The wheel turns a lead screw inside a bedroom-furniture actuator, so it has to be quiet. Datum: its mid-plane and the screw's axis, in mm.

It sits on a steel hexagon, 17 across flats and 14 long, centred on the datum. At each end of the hexagon stands a bearing, with an inner ring 18.4 outside that turns with the screw and an outer ring of 32, 26.6 inside, that doesn't; the seal between them lies 0.3 below their faces. A fixed cup, 38 across, comes within 7.5 on one side. The housing's room round the teeth is 45.2 across and 13 wide, centred on the datum.

The worm is steel, single-start and right-hand: normal module 1.75, pressure angle 20°, pitch diameter 10, lead angle 10.1°, thread 2.1 thick at the pitch line. Its axis passes 25.5 from the datum axis, and the ratio is 23.

The screw takes 3.6 N m at about 90 rpm, which is 175 N at the teeth, for two minutes in twenty. Lithium grease, 60,000 a year.

Acetal against steel is quiet and suits the grease. The blank is moulded with its hexagon bore, and the 23 helical teeth are then hobbed on it, so they run true to the bore.

The worm's thread is only 2.1 mm thick, so I use a thin hob and leave teeth of 3.3 mm at the pitch circle. That gives the weaker material the greater share of the pitch and keeps 0.2 mm of backlash. The tip diameter is 44 mm and the face 12 mm, which leaves 1.5 mm to the fixed cup and, in the housing, 0.6 mm round the teeth and 0.5 mm at each face.

The hub is 13.8 mm long on a 14 mm hexagon, so the bearings seat on steel and never pinch the plastic. The bore is 17.06 mm across flats at mid-length and opens with draft both ways.

A solid blank would sink and pull the rim out of round. I use a 2.5 mm web with 24 spokes on each side, 1.4 mm thick, which back the thin rim under the teeth.

The model, in build123d:

```python
"""Worm wheel. Its helical teeth are hobbed"""

from math import acos, asin, atan, cos, degrees, pi, radians, sin, tan
from build123d import *

FINE_DRAFT = 0.6
MODULE = 1.75
TEETH = 23
PRESSURE_ANGLE = 20
FACE = 12
THICKENING = 0.5  # the acetal teeth take this much of the pitch from the steel thread
WORM_PITCH_D = 10
WHEEL_D = 44
HELIX = degrees(asin(MODULE / WORM_PITCH_D))
FLANK = degrees(atan(tan(radians(PRESSURE_ANGLE)) / cos(radians(HELIX))))  # in the plane of the wheel
WORM_LEAD = pi * MODULE / cos(radians(HELIX))
WHEEL_R = WORM_LEAD * TEETH / pi / 2
HUB_D, WEB, RIM_D, SPOKES, SPOKE_T = 24, 2.5, 34, 24, 1.4  # spokes on both sides of the web back the rim
HEXAGON, HEXAGON_LENGTH = 17, 14  # drives the wheel, and is the shoulder of both bearings


def turned(*points):
    """A solid of revolution about Z from (radius, z) corners."""
    with BuildPart() as body:
        with BuildSketch(Plane.XZ):
            Polygon(*points, align=None)
        revolve(axis=Axis.Z)
    return body.part


def wheel_bore():
    with BuildPart() as bore:
        with BuildSketch():
            RegularPolygon(HEXAGON / 2 + 0.03, 6, major_radius=False)
        extrude(amount=HEXAGON_LENGTH / 2 - 0.1, both=True, taper=-FINE_DRAFT)
    return bore.part


def wheel_blank():
    """The wheel as moulded: hub, ribbed web and rim. The hub stands between the bearings' inner rings."""
    hub, rim, tip, half, end = HUB_D / 2, RIM_D / 2, WHEEL_D / 2, FACE / 2, HEXAGON_LENGTH / 2 - 0.1
    side = [(0, end), (hub - 0.1, end), (hub, WEB / 2), (rim, WEB / 2), (rim + 0.1, half), (tip - 0.06, half)]
    with BuildPart() as wheel:
        add(turned(*side, (tip, 0), *[(r, -z) for r, z in reversed(side)]))
        with BuildSketch(), PolarLocations((hub + rim) / 2, SPOKES, 180 / SPOKES):
            Rectangle(rim - hub + 1, SPOKE_T)
        extrude(amount=half - 0.5, both=True, taper=FINE_DRAFT)
        add(wheel_bore(), mode=Mode.SUBTRACT)
    return wheel.part


pressure = radians(FLANK)
base, root = WHEEL_R * cos(pressure), WHEEL_R - 1.25 * MODULE
twist = degrees(FACE * tan(radians(HELIX)) / WHEEL_R)

def flank(r, way):
    roll = acos(min(base / r, 1))
    angle = pi / TEETH / 2 - THICKENING / WHEEL_R / 2 + tan(roll) - roll - tan(pressure) + pressure
    return r * cos(angle), way * r * sin(angle)

with BuildSketch(Plane.XY.offset(-FACE / 2).rotated((0, 0, -twist / 2))) as gap:
    with BuildLine():
        sides = [ThreePointArc(*[flank(r, way) for r in (root + 0.3, WHEEL_R, WHEEL_D / 2 + 0.1)]) for way in (1, -1)]
        Line(sides[0] @ 1, sides[1] @ 1)
        ThreePointArc(sides[0] @ 0, (root, 0), sides[1] @ 0)
    make_face()
cutter = Solid.extrude_linear_with_rotation(gap.sketch.face(), (0, 0, -FACE / 2), (0, 0, FACE), twist)
with BuildPart() as wheel:
    add(wheel_blank())
    with PolarLocations(0, TEETH):
        add(cutter, mode=Mode.SUBTRACT)

result = wheel.part
```
